Around a vibratory sorting bowl, rejected parts fall into an outer ring and must find their way back inside. This piece is the floor of both bowl and ring.

Datum: the bowl's axis and the floor's top face.
- The bowl's wall, 150 mm outer radius, is fixed on the floor. It has a return opening at floor level.
- Inside the bowl, a shallow cone of 2 mm sheet is welded onto the floor. It reaches out to 124 mm radius, and its top lies 16 mm above the datum, over a boss 40 mm across through which the centre screw clamps. The cone sheds the parts toward the wall and stiffens the floor.
- The ring's outer wall has 208 mm inner radius and starts 17 mm above the datum.
- A flat plate 240 mm across carries the floor from below. One M12 screw through the centre holds everything.
- About 1 kg of brass parts lies on it and on the cone, 3.5 g each.
- It twists 0.2 degrees and lifts 0.17 mm each way at 50 Hz.
- Parts may carry traces of oil.
- Needed: 120 a year.

Inside the bowl the floor has to lie flat on its plate; outside, it has to lead parts inward. So it is flat to a radius of 151 mm, just beyond the bowl's wall, and then rises 19 mm over the next 56 mm. That is a slope of 19 degrees, down which the shaking parts return to the opening.

The shape is fully round, so it is spun from 2 mm stainless 304 over a simple former. At 120 a year a press die would not pay. 304 welds well to both walls and does not rust under chipped paint.

The rim is trimmed to a largest radius of 207.9 mm. It slips inside the 208 mm wall with a gap small enough to weld. A 13 mm centre hole clears the M12 screw.

The part in FreeCAD (millimetres):

```python
"""Pan dish."""

import FreeCAD as App
import Part
from FreeCAD import Vector

BOWL_T = 2
BOWL_R = 150
PAN_R = 210
DISH_RISE = 19
CENTRE_HOLE = 13


def turned(*profile):
    """Revolves a half section of (radius, z) corners about the z axis."""
    points = [Vector(r, 0, z) for r, z in profile]
    outline = Part.Face(Part.makePolygon(points + [points[0]]))
    return outline.revolve(Vector(0, 0, 0), Vector(0, 0, 1), 360)


def spun(*inside):
    """A shell of the bowl's sheet under a line of (radius, z) corners, which lies on the mandrel."""
    corners = [Vector(r, 0, z) for r, z in inside]
    normals = [Vector((b - a).z, 0, -(b - a).x).normalize() for a, b in zip(corners, corners[1:])]
    mitres = [normals[0], *[(a + b) * (1 / (1 + a.dot(b))) for a, b in zip(normals, normals[1:])], normals[-1]]
    outside = [p + n * BOWL_T for p, n in zip(corners, mitres)]
    return turned(*inside, *[(p.x, p.z) for p in reversed(outside)])


DISH_LINE = [(CENTRE_HOLE / 2, 0), (BOWL_R + 1, 0), (PAN_R - BOWL_T - 0.7, DISH_RISE)]

result = spun(*DISH_LINE)
Part.show(result)
```
